- A thumb button at the tip of a lifting magnet's lever; pushing it unlocks the lever.
- Datum: distances along the lever from its pivot.
- Push rod: 12.7 across, shoulder at 278, with an M10 stud 15 long beyond it.
- Tube around it: bore 28.575 up to 297, then 32 from 300 to its end at 362. One side is open from 322.
- Travel is 20 inwards. The first 8 must only bring the button level with the tube's end.
- A coil spring, 17 outside, pushes outwards round the rod with 10 to 13 N and needs a seat at 278.
- It is the last piece into the tube and has to be tightened from outside.
- Thumbs, gloves, damp and grit; 2,000 a year.

The loads are only a thumb and a 13 N spring, so ease of turning picks the steel: 11SMnPb30, chromed for wear and damp.

The tip stands at 370, 8 beyond the tube, which gives the idle part of the push. A collar of 28.2 by 8 long guides the button in the 28.575 bore; it stays in that bore over the full 20 of travel. Its inner face seats on the rod's shoulder and also takes the spring.

Between collar and head the shank is only 20 across, well clear of the tube. The head is a 27 dome, 2.5 clear of the 32 bore, which leaves room for grit.

The M10 thread is 18 deep for the 15 stud. A slot 16 x 2.4 across the dome takes a screwdriver, so the button can be tightened once it is inside the tube.

CAD program (build123d, mm):

```python
"""Button."""

from build123d import *

LEAD_IN = 0.5
TAP_DRILL = {5: 4.2, 6: 5, 8: 6.8, 10: 8.5, 12: 10.2}
ROD_END = 278
ROD_THREAD = 10
BUTTON_TAP = (18, 22)
COLLAR_D, COLLAR_LENGTH = 28.2, 8  # guides the button in the tube
BUTTON_D, BUTTON_RING_D, BUTTON_RING_AT = 20, 26, 352
DOME_D, DOME_AT, DOME_RIM, BUTTON_TIP = 27, 359, 2, 370
DOME_SLOT_LENGTH, DOME_SLOT_WIDTH, DOME_SLOT_DEPTH, DOME_SLOT_ANGLE = 16, 2.4, 3.5, 35
HANGING = (Align.CENTER, Align.CENTER, Align.MAX)


def tapped_hole(thread, depths):
    """The room of a blind tapped hole, from z = 0 down."""
    with BuildPart(mode=Mode.PRIVATE) as hole:
        Cylinder(thread / 2, depths[0], align=HANGING)
        Cylinder(TAP_DRILL[thread] / 2, depths[1], align=HANGING)
    return hole.part


def button_outline():
    """Half section up to the rim of the dome."""
    collar, shank, ring, dome = COLLAR_D / 2, BUTTON_D / 2, BUTTON_RING_D / 2, DOME_D / 2
    return [(0, ROD_END), (collar - LEAD_IN, ROD_END), (collar, ROD_END + LEAD_IN), (collar, ROD_END + COLLAR_LENGTH), (shank, ROD_END + COLLAR_LENGTH),
            (shank, BUTTON_RING_AT), (ring, BUTTON_RING_AT), (ring, DOME_AT), (dome, DOME_AT), (dome, DOME_AT + DOME_RIM)]


with BuildPart() as part:
    with BuildSketch(Plane.XZ):
        with BuildLine():
            side = Polyline((0, BUTTON_TIP), *button_outline())
            TangentArc(side @ 0, side @ 1, tangent=(1, 0))
        make_face()
    revolve(axis=Axis.Z)
    with Locations(Plane((0, 0, ROD_END), z_dir=(0, 0, -1))):
        add(tapped_hole(ROD_THREAD, BUTTON_TAP), mode=Mode.SUBTRACT)
    with BuildSketch(Plane.XY.offset(BUTTON_TIP)):
        SlotOverall(DOME_SLOT_LENGTH, DOME_SLOT_WIDTH, rotation=DOME_SLOT_ANGLE)
    extrude(amount=DOME_SLOT_DEPTH, both=True, mode=Mode.SUBTRACT)

result = part.part
```
